A motor's front ball bearing has to take thrust both ways, and this part holds its outer ring forward in the end shield against 200 N toward the rear. Measured from the bearing's rear face, the fixed outer ring offers a flat from 44.4 to 50 mm across, the turning inner ring is 33.6 mm across and ends level with it, the shield's hub stops 0.2 mm short of it, and a 31 mm shaft runs on to the rear. Three M3 screws come through the shield from the front and end 4 mm behind that face, 30 mm from the axis, at 102, 236 and 349 degrees counterclockwise from the right as seen from the rear; rotor blades sweep past from 14 mm on, and 30,000 motors a year, for hosed-down workshops, need one each.

The screws arrive from outside and nobody can reach a nut behind them, so the part is a ring with its own threads. It is blanked from DC01 strip 4 mm thick, which gives M3 eight turns of thread and lets the screws end flush with its back.

At 200 N a screw takes up to 72 N on a 7.5 mm arm. A 10 mm strip less the 3 mm hole sees 72 x 7.5 / 18.7 = 29 MPa. Tightening loads it more, so torque needs a limit.

The hole is 32.5 mm, so the shaft keeps the loose ring within 0.75 mm of centre while the screws find their threads. That hole is smaller than the inner ring, which a flat plate would rub. A turned recess, 45 mm across and 1 mm deep, clears it and leaves contact on the outer ring alone. The outside is 72 mm, with 4.5 mm of metal beyond each thread. Zinc plating keeps off rust.

CAD program (CadQuery, mm):

```python
"""Retainer."""

from math import cos, radians, sin

import cadquery as cq

HUB_SCREW_R = 30
HUB_SCREW_ANGLES = (102, 236, 349)
HUB_SCREW_D = 3  # threads are plain, at the major diameter
RETAINER_OD = 72
RETAINER_T = 4
RETAINER_ID, RETAINER_RECESS = 32.5, (45, 1)  # the shaft centres it for its screws; the recess clears the inner ring


def polar(r, angle):
    return (r * cos(radians(angle)), r * sin(radians(angle)))


retainer = (
    cq.Workplane("XY")
    .circle(RETAINER_OD / 2)
    .circle(RETAINER_ID / 2)
    .extrude(RETAINER_T)
    .faces("<Z")
    .workplane()
    .circle(RETAINER_RECESS[0] / 2)
    .cutBlind(-RETAINER_RECESS[1])
    .faces(">Z")
    .workplane(origin=(0, 0, RETAINER_T))
    .pushPoints([polar(HUB_SCREW_R, a) for a in HUB_SCREW_ANGLES])
    .hole(HUB_SCREW_D)
)

result = retainer
```
